Disposable 200 µl pipette tips need something to grip and seal on. This part hangs under an aluminium cylinder block and passes air between the piston and the tip.

Take z = 0 at the block's underside, on the channel's axis. The block has a 4.5 mm bore there, which may have no floor, and the piston comes down to z = 6. The joint must be airtight and permanent.

The tip's bore is 5.2 mm at its mouth and narrows by 0.07 mm per mm. Its collar should seat at z = -4.5. Before pick-up a tip may stand 0.9 mm off the axis. Pressing it on pushes up with 15 N; stripping pulls down with no more than that.

An ejector plate surrounds the part, with a 6.1 mm hole. It fills z = 0 to -3 at rest and moves down 4 mm.

Tips are changed constantly, and the tools are wiped with 70% ethanol. Quantity: 3,300 a year.

Sealing depends on a cone that matches the tip and runs true to its seat. I turn the part from 303 stainless bar, drilling and parting it in the same chucking. The steel withstands ethanol and repeated tip changes.

The cone widens by 0.07 mm per mm, like the tip. With the tip 7 mm on, the cone measures 5.24 mm at the tip's 5.2 mm mouth, a press of 0.04 mm. Moving the tip 0.04 / 0.07 = 0.6 mm frees it, well within the ejector's travel. The cone continues above the collar, so a tip with a slightly larger bore seats higher.

The first millimetre is a steep lead-in from 3.25 mm diameter. That leaves (5.2 - 3.25) / 2 = 0.97 mm for a tip standing off-centre.

The 4.46 mm shank is bonded into the block with retaining compound. It is 5 mm long and stops 1 mm short of the piston. A shoulder sets the depth, since the bore may have no floor, and carries 15 N / 7.4 mm² = 2 MPa. The air bore is 1.8 mm.

The model, in CadQuery:

```python
"""Nozzle."""

import cadquery as cq

NOZZLE_SEAT = 4.5
NOZZLE_L = 11.5


def turned(*points):
    """A solid of revolution about z from its outline (radius, z)."""
    return cq.Workplane("XZ").polyline(points).close().revolve(360, (0, 0), (0, 1))


CONE_END, CONE_TOP, SEAT_R = 4.75 / 2, (4.75 + 0.7) / 2, NOZZLE_SEAT / 2 - 0.02  # bonded airtight with retaining compound
NOZZLE_PROFILE = [(0.9, -NOZZLE_L), (CONE_END - 0.75, -NOZZLE_L), (CONE_END + 0.035, 1 - NOZZLE_L), (CONE_TOP, 10 - NOZZLE_L), (CONE_TOP, 0), (SEAT_R, 0), (SEAT_R, 4.5), (SEAT_R - 0.3, 5), (0.9, 5)]

result = turned(*NOZZLE_PROFILE)
```
